Closes a greased gear case from behind and carries its shafts, motor and encoder. Places: (across, up) from the housing's lower middle, as seen from behind.

Front bearings: 28 x 8 at (0, 70), plus 1.4 for a spring washer, shaft neck 10 passing through; 13 x 5 at (-10.85, 25.94); 19 x 6 at (6.52, 40.72). Loads reach 550, 370 and 530 N. The last two shafts need backing from behind during pressing.

Rear: 13 x 5 bearing at (-13, 42); motor flange, covering the plate's lower part, with an 11 mm pilot at (5.3, 24.7); M3 screws at (22.5, 43), (-12, 7.5), (-20.2, 22), (-20.2, 31), (14.8, 51.5), (14.8, 85); 3 mm pins at (-13.41, 81.25), (-13.79, 58.43); 6 mm posts with M2.5 screws at (-23, 70), (4.5, 88), (4.5, 53). A bracket foot 42.5 high, centred 68.25 up, starts 9.5 across.

Case: M3 threads at (±22.5, 14.5), (±22.5, 85.5); 5 mm dowels at (-22, 50), (16.5, 8.5). Tube cavity: 54 x 94, centred 50 up, corner bosses R5.5 at (±25.5, 4.5), (±25.5, 95.5). 1,000 yearly.

Everything here depends on the distances between axes, so this is one plate milled from 6061. The gear-train seats, motor pilot and dowel holes are cut in the first set-up.

The largest bearing sets the thickness: 8 for the bearing, 1.4 for its washer and 1.6 for the shoulder make 11 mm. Where the bracket's recess cuts into the shoulder, 1.1 mm is left, which is ample for the spring washer's 30 N. The outline keeps 0.5 mm off the tube's cavity all round, so the dowels locate the plate and not the tube.

Behind each of the two smaller front bearings is a 5 mm through hole. A pin can pass through it to back the shaft, so the pressing force doesn't cross the balls. The 13 mm seat in the rear is 12.994 for a press fit.

The tie screws' heads sink 6 mm. The posts stand in seats 1 mm deep, and the bracket's foot in a recess 0.5 deep that stops it turning. Two front pockets, 8 deep, take out mass and leave 3 mm, or 2.5 mm under the bracket's recess.

CAD program (CadQuery, mm):

```python
"""Gear carrier. x is across and y is up; z = 0 is the front face, toward the gears."""

import math
import cadquery as cq


class Screw:
    def __init__(self, d, pitch, core, clear, head, high, key):
        self.d, self.pitch, self.core, self.clear = d, pitch, core, clear
        self.head, self.high, self.key = head, high, key


class Bearing:
    def __init__(self, d, outer, w, ring, shoulder, journal):
        self.d, self.outer, self.w = d, outer, w
        self.ring, self.shoulder, self.journal = ring, shoulder, journal


class Gear:
    def __init__(self, module, teeth, shift, backlash):
        self.module, self.teeth, self.shift, self.backlash = module, teeth, shift, backlash


WIDTH = 60
HEIGHT = 100
CORNER_INSET = 4.5
WALL, BOSS_R, CAVITY_R = 3, 5.5, 3
GEARBOX_PLAY = 0.5
LEAD = 0.3  # lead-in of bores
M2_5 = Screw(2.5, 0.45, 2.05, 2.7, 4.5, 2.5, 2)
M3 = Screw(3, 0.5, 2.5, 3.4, 5.5, 3, 2.5)
M3_SINK_D = 6
REAR_BEARING = Bearing(12, 28, 8, 17.1, 22, 12.01)  # 6001
SMALL_BEARING = Bearing(6, 13, 5, 8.2, 11, 6.006)  # 686
SECOND_BEARING = Bearing(6, 19, 6, 10.2, 16, 6.006)  # 626: 950 N static, against 530 N in this plate
HAND_SEAT_D = 12.994  # K7; the countershafts' bearings slide into seats of H7
INNER_RELIEF, ANVIL_HOLE = 0.5, 5  # over the inner rings, and for the pin that backs a countershaft under the press
WAVE_ROOM = 1.4
DRIVE_PINION, FIRST_WHEEL = Gear(0.6, 12, 0.3, 0.04), Gear(0.6, 42, -0.3, 0.04)
FIRST_PINION, SECOND_WHEEL = Gear(0.8, 14, 0.3, 0.05), Gear(0.8, 43, -0.3, 0.05)
SECOND_PINION, OUTPUT_WHEEL = Gear(1, 14, 0.3, 0.06), Gear(1, 46, -0.3, 0.06)
ENCODER_DRIVER, ENCODER_18, ENCODER_19 = Gear(1, 17, 0, 0.15), Gear(1, 18, 0, 0.15), Gear(1, 19, 0, 0.15)
TIGHT = 0.02  # interference of the press fits


def centres(a, b):
    return a.module * (a.teeth + b.teeth) / 2


def heading(p, q):
    return math.degrees(math.atan2(q[1] - p[1], q[0] - p[0]))


def polar(p, distance, angle):
    return p[0] + distance * math.cos(math.radians(angle)), p[1] + distance * math.sin(math.radians(angle))


def apex(p, from_p, q, from_q):
    """The place at these distances from p and q, to the left of the line from p to q."""
    base = math.dist(p, q)
    return polar(p, from_p, heading(p, q) + math.degrees(math.acos((from_p**2 + base**2 - from_q**2) / (2 * from_p * base))))


OUTPUT = (0, 70)
HAND = (-13, 42)  # the hand drive, whose bearing sits in the rear
MOTOR = (5.3, 24.7)
FIRST = apex(MOTOR, centres(DRIVE_PINION, FIRST_WHEEL), HAND, centres(DRIVE_PINION, FIRST_WHEEL))
SECOND = apex(OUTPUT, centres(SECOND_PINION, OUTPUT_WHEEL), FIRST, centres(FIRST_PINION, SECOND_WHEEL))
COUNTER_18 = polar(OUTPUT, centres(ENCODER_DRIVER, ENCODER_18), 140)
COUNTER_19 = polar(OUTPUT, centres(ENCODER_DRIVER, ENCODER_19), 220)
CARRIER_T = 11
TIES = [(side * 22.5, HEIGHT / 2 + up * 35.5) for up in (-1, 1) for side in (-1, 1)]
TIE_SINK = 6
DOWELS = [(-22, 50), (16.5, 8.5)]
DOWEL_D = 5
COUNTERSHAFTS = [(FIRST, SMALL_BEARING), (SECOND, SECOND_BEARING)]
CARRIER_POCKETS = [((1.5, 12), (18, 10)), ((21, 62), (7.4, 24))]
INNER_POCKET_DEPTH = 8
POCKET_R = 3.5
MOUNT_PILOT_D = 11
GUARD_SCREWS = [(-20.2, 22), (-20.2, 31)]
MOUNT_SCREWS = [(22.5, 43), (-12, 7.5), *GUARD_SCREWS]
PIN_D = 3
POSTS = [(-23, 70), (4.5, 88), (4.5, 53)]
POST_D = 6
POST_SUNK = 1
BOARD_R = 2
POWER_BOARD_Z = 69.5
POWER_HOLE_LOW = -16.5
POWER_HOLE_HIGH = 14
CLINCH_EDGE = 6
BRACKET_FOOT = 14.5
BRACKET_OUT = 24
FOOT_SUNK, FOOT_PLAY = 0.5, 0.2  # a recess in the carrier locates the foot
BRACKET_H, BRACKET_Z = POWER_HOLE_HIGH - POWER_HOLE_LOW + 2 * CLINCH_EDGE, POWER_BOARD_Z + (POWER_HOLE_LOW + POWER_HOLE_HIGH) / 2
RECESS_FROM, RECESS_H, RECESS_R = BRACKET_OUT - BRACKET_FOOT - FOOT_PLAY, BRACKET_H + 2 * FOOT_PLAY, BOARD_R + FOOT_PLAY
BRACKET_SCREWS = [(14.8, 85), (14.8, 51.5)]  # through the bracket's foot

FRONT = cq.Workplane("XY")
REAR = cq.Workplane("XY", origin=(0, 0, CARRIER_T))


def seat(body, spots, d, depth, level=0, way=1):
    """Flat-bottomed bores with their lead-in, cut from this level, upward if way is 1 and downward if it is -1."""
    for x, y in spots:
        start, into = cq.Vector(x, y, level), cq.Vector(0, 0, way)
        body = body.cut(cq.Solid.makeCylinder(d / 2, depth, start, into))
        body = body.cut(cq.Solid.makeCone(d / 2 + LEAD, d / 2, LEAD, start, into))
    return body


def cavity(play, height):
    """A plate that fills the tube's inside, with a boss in each corner, less the play all round."""
    half_w, half_h = WIDTH / 2 - WALL - play, HEIGHT / 2 - WALL - play
    boss_x, boss_y, boss_r = WIDTH / 2 - CORNER_INSET, HEIGHT / 2 - CORNER_INSET, BOSS_R + play
    x = boss_x - math.sqrt(boss_r**2 - (half_h - boss_y) ** 2)
    y = boss_y - math.sqrt(boss_r**2 - (half_w - boss_x) ** 2)
    mid_x, mid_y = boss_x - boss_r / math.sqrt(2), boss_y - boss_r / math.sqrt(2)
    return (
        cq.Workplane("XY", origin=(0, HEIGHT / 2, 0))
        .moveTo(x, half_h)
        .threePointArc((mid_x, mid_y), (half_w, y))
        .lineTo(half_w, -y)
        .threePointArc((mid_x, -mid_y), (x, -half_h))
        .lineTo(-x, -half_h)
        .threePointArc((-mid_x, -mid_y), (-half_w, -y))
        .lineTo(-half_w, y)
        .threePointArc((-mid_x, mid_y), (-x, half_h))
        .close()
        .extrude(height)
        .edges("|Z")
        .fillet(CAVITY_R - play)
    )


carrier = cavity(GEARBOX_PLAY, CARRIER_T)

carrier = seat(carrier, [OUTPUT], REAR_BEARING.outer, REAR_BEARING.w + WAVE_ROOM)
carrier = carrier.copyWorkplane(REAR).pushPoints([OUTPUT]).hole(REAR_BEARING.shoulder)

for spot, bearing in COUNTERSHAFTS:
    carrier = seat(carrier, [spot], bearing.outer, bearing.w)
    carrier = carrier.copyWorkplane(FRONT).pushPoints([spot]).circle(bearing.shoulder / 2).cutBlind(bearing.w + INNER_RELIEF)
    carrier = carrier.copyWorkplane(REAR).pushPoints([spot]).hole(ANVIL_HOLE)  # the motor's flange shuts it

carrier = seat(carrier, [HAND], HAND_SEAT_D, SMALL_BEARING.w, CARRIER_T, -1)  # the motor's flange shuts it in
carrier = carrier.copyWorkplane(REAR).pushPoints([HAND]).hole(SMALL_BEARING.shoulder)
carrier = seat(carrier, [MOTOR], MOUNT_PILOT_D, CARRIER_T, CARRIER_T, -1)

carrier = carrier.copyWorkplane(REAR).pushPoints(TIES).cboreHole(M3.clear, M3_SINK_D, TIE_SINK)
carrier = seat(carrier, DOWELS, DOWEL_D - TIGHT, CARRIER_T)
carrier = seat(carrier, [COUNTER_18, COUNTER_19], PIN_D - TIGHT, CARRIER_T)
carrier = carrier.copyWorkplane(REAR).pushPoints(MOUNT_SCREWS + BRACKET_SCREWS).hole(M3.d)
carrier = carrier.copyWorkplane(REAR).pushPoints(POSTS).cboreHole(M2_5.d, POST_D, POST_SUNK)

# recess for the bracket's foot, open to the far edge
recess = (
    cq.Workplane("XY", origin=(RECESS_FROM, BRACKET_Z, CARRIER_T - FOOT_SUNK))
    .box(WIDTH / 2, RECESS_H, FOOT_SUNK, centered=(False, True, False))
    .edges("|Z")
    .fillet(RECESS_R)
)
carrier = carrier.cut(recess)

for (x, y), (width, height) in CARRIER_POCKETS:
    carrier = carrier.cut(
        cq.Workplane("XY", origin=(x, y, 0))
        .box(width, height, INNER_POCKET_DEPTH, centered=(True, True, False))
        .edges("|Z")
        .fillet(POCKET_R)
    )

result = carrier
```
